Our ROV carries two air-filled floats made of clear PVC pipe, and each needs its plain end closed for good. The other end has a filler and is not your concern.

The pipe is 63 mm outside with a 3 mm wall. Its end is bored to 57.4 mm for a depth of 10.5 mm, and cut square. Outside, you may go up to 9 mm past the pipe's end, where the head of a frame screw begins, and no wider than the pipe, since cable ties slip over it. From 6.6 mm on, keep within 61 mm across, because the top of a frame upright stands there. Students and divers handle the float, so no sharp edges. It must stay airtight at 5 m, 0.05 MPa, and weigh little, because every gram costs lift. We would like to see any water or trim sand inside. Quantity: two a year.

Clear PVC can be solvent welded to the pipe and keeps the float transparent. For two pieces I turn them from rod.

A spigot, 57.3 mm across and 10 mm long, enters the bored end. It has 0.05 mm all round for cement and 0.5 mm left at the bottom, so the 63 mm shoulder always meets the pipe's end. A 0.8 mm chamfer starts it.

To save weight the piece is hollowed to 51.3 mm, which leaves a 3 mm spigot wall and a 4 mm floor. As a plate on a 25.7 mm radius the floor sees about 1.24 x 0.05 x (25.7/4)² = 2.6 MPa, which PVC bears easily.

The end stands 8 mm past the pipe and is rounded at 6 mm. Where the upright begins, 6.6 mm past the pipe, it has narrowed to 58.7 mm and clears it. That radius suits hands and ties, and still leaves 4 mm of wall round the hollow's inner corner.

CAD program (FreeCAD, mm):

```python
"""Float base. z = 0 is its outer face; the pipe's end meets the shoulder at z = 8, and the spigot points up."""

import FreeCAD as App
import Part
from FreeCAD import Vector

float_d = 63
float_wall = 3
float_spigot = 10
float_play = 0.1
float_socket = 57.4
base_h, base_r, base_floor = 8, 6, 4
spigot_r = (float_socket - float_play) / 2

base = Part.makeCylinder(float_d / 2, base_h)
base = base.makeFillet(base_r, [e for e in base.Edges if abs(e.CenterOfMass.z) < 1e-4])

spigot = Part.makeCylinder(spigot_r, float_spigot, Vector(0, 0, base_h))
top = base_h + float_spigot
spigot = spigot.makeChamfer(0.8, [e for e in spigot.Edges if abs(e.CenterOfMass.z - top) < 1e-4])

bore = Part.makeCylinder(spigot_r - float_wall, base_h + float_spigot, Vector(0, 0, base_floor))

result = base.fuse(spigot).removeSplitter().cut(bore)
Part.show(result)
```
